Each of a drone's four motor pods shows a signal lamp through its outer end. The pod is split level into an upper and a lower half, and the window straddles the split: 20 mm high, 10 mm each way, spanning 52° to either side of straight out. Around the window the shell is 2 mm thick, with an outside radius of 62 mm at the split and about 61 mm at the top and bottom edges. The window's ends draw in by about half a millimetre toward those edges. The lower half comes off for service while the lens stays with the upper. Sun, crop spray and flying grit reach it, and 12,000 are needed a year.

Polycarbonate passes the light and doesn't crack under flying grit, though it scratches. Sunlight yellows the plain plastic and makes it brittle, so the grade must be UV-stabilised. Solvents in some crop sprays can craze it, so spray should be rinsed off after each day's work. I mould it smoked, so the lamp shows when lit and the electronics behind stay dark.

The lens is a curved strip, flush with the pod: 62 mm outside radius at the middle and 61.3 mm at the edges. It is 2.8 mm thick at the middle and thins to 1.9 mm, close to the shell's own wall. That crown also gives draft both ways from a parting line round the middle, so the mould needs no slides.

The ends lean like the window's, with the longest line at the pod's split. The lower half can therefore drop away from a lens that is glued into the upper one. The lens has 0.2 mm of play above and below, and 0.21 to 0.25 mm at each end. Lens and pod are mouldings about 100 mm long, whose sizes vary by a tenth or two. If each is 0.2 mm out, one large and one small, they differ by 0.4 mm, and the two ends together leave 0.42 mm. With only 0.05 mm above and below and 0.02 to 0.04 mm at each end, a large lens would jam in the window or hold the pod's halves apart. About 0.2 mm on every side still keeps the joint narrow.

CAD program (build123d, mm):

```python
"""Lamp lens. The origin is on the motor's axis, level with the pod's split; x points straight out, and the window's arc is centred at x = POD_X."""

import math
from build123d import *

POD_TOP_ROWS = [(-3, 11, 62.2), (6, 11, 61.7), (13, 11, 60.7), (19, 8, 57), (25, 4, 52.5), (31, 1, 49.3), (39, 0, 48)]
POD_X = POD_TOP_ROWS[0][1]
LENS_H, LENS_ANGLE, LENS_R = 20, 52, 62


def cos(angle):
    return math.cos(math.radians(angle))


def sin(angle):
    return math.sin(math.radians(angle))


def tan(angle):
    return math.tan(math.radians(angle))


def outline(corners):
    """A closed wire in the XY plane through (x, y) or (x, y, corner radius)."""
    points, pieces = [Vector(*c[:2]) for c in corners], []
    for before, here, after, corner in zip(points[-1:] + points, points, points[1:] + points, corners):
        if len(corner) < 3 or not corner[2]:
            pieces.append((here, None, here))
            continue
        u, v = (before - here).normalized(), (after - here).normalized()
        half = u.get_angle(v) / 2
        a, b = (here + w * (corner[2] / tan(half)) for w in (u, v))
        pieces.append((a, Edge.make_three_point_arc(a, here + (u + v).normalized() * corner[2] * (1 / sin(half) - 1), b), b))
    edges = []
    for (_, arc, end), (start, _, _) in zip(pieces, pieces[1:] + pieces):
        edges += ([arc] if arc else []) + ([Edge.make_line(end, start)] if (end - start).length > 1e-6 else [])
    return Wire(edges)


def turned(corners, at=(0, 0), angle=360):
    """A profile of (r, z) or (r, z, corner radius) revolved about an upright axis."""
    return Solid.revolve(Pos(*at) * (Plane.XZ * Face(outline(corners))), angle, Axis((*at, 0), (0, 0, 1)))


def stack(*levels):
    """A solid with straight sides through outlines at heights: (z, corners), ..."""
    return Solid.make_loft([Pos(0, 0, z) * outline(corners) for z, corners in levels], ruled=True)


def lens_sector(side, play=0):
    """The wedge of a pod half that the lens takes; it narrows away from the parting."""
    wedge = lambda x: [(x, 0), *[(x + 120 * cos(a), 120 * sin(a)) for a in (-LENS_ANGLE, LENS_ANGLE)]]
    # The ends lie aslant to x, so they shift by more than the play that they leave.
    return stack((0 if play else -side / 2, wedge(POD_X + 1.5 * play)), (side * (LENS_H / 2 - play), wedge(POD_X + 0.6 + 1.5 * play)))


edge, inside = LENS_H / 2, LENS_R - 2.8
with BuildPart() as lens:
    add(Pos(POD_X, 0) * Rot(0, 0, -90) * turned([(inside, 0), (inside + 0.2, -edge), (LENS_R - 0.7, -edge), (LENS_R, 0), (LENS_R - 0.7, edge), (inside + 0.2, edge)], angle=180))
    add(lens_sector(1, 0.2).fuse(lens_sector(-1, 0.2)), mode=Mode.INTERSECT)

result = lens.part
```
